The small gauge wheel of a hoe is held on the end of a square steel arm, 25 mm outside with 2 mm walls, by an M12 bolt that passes across it through 12.5 mm holes 22 mm from the open end. Tightening the bolt to 20 kN would squeeze the hollow arm flat, so something inside it must carry that force from wall to wall. It has to slide in from the open end, lives in wet soil, and one is needed a year.

The piece is a sleeve round the bolt, between the arm's walls, which stand 21 mm apart. I saw it to 20.8 mm. The 0.2 mm lets it slide in past small burrs, and the walls spring that far before the sleeve takes the load.

The tube is 18 mm outside with a 2.5 mm wall. Its 13 mm bore passes the M12 bolt freely, and 18 mm clears the inside of the arm. The section is 122 mm², so 20 kN gives 164 MPa, within S235's yield. The full tightening force of a strong M12 bolt would be too much for it, so the torque must be held to suit. Zinc plating keeps it from rusting onto the bolt.

The model, in FreeCAD:

```python
"""Arm spacer."""

import FreeCAD as App
import Part
from FreeCAD import Vector


def round_tube(d, wall, length):
    outside = Part.makeCylinder(d / 2, length)
    bore = Part.makeCylinder(d / 2 - wall, length)
    return outside.cut(bore)


DEPTH_ARM = (25, 25, 2, 3)
ARM_SPACER = (18, 2.5, DEPTH_ARM[1] - 2 * DEPTH_ARM[2] - 0.2)  # keeps the axle bolt from crushing the arm

result = round_tube(*ARM_SPACER)
Part.show(result)
```
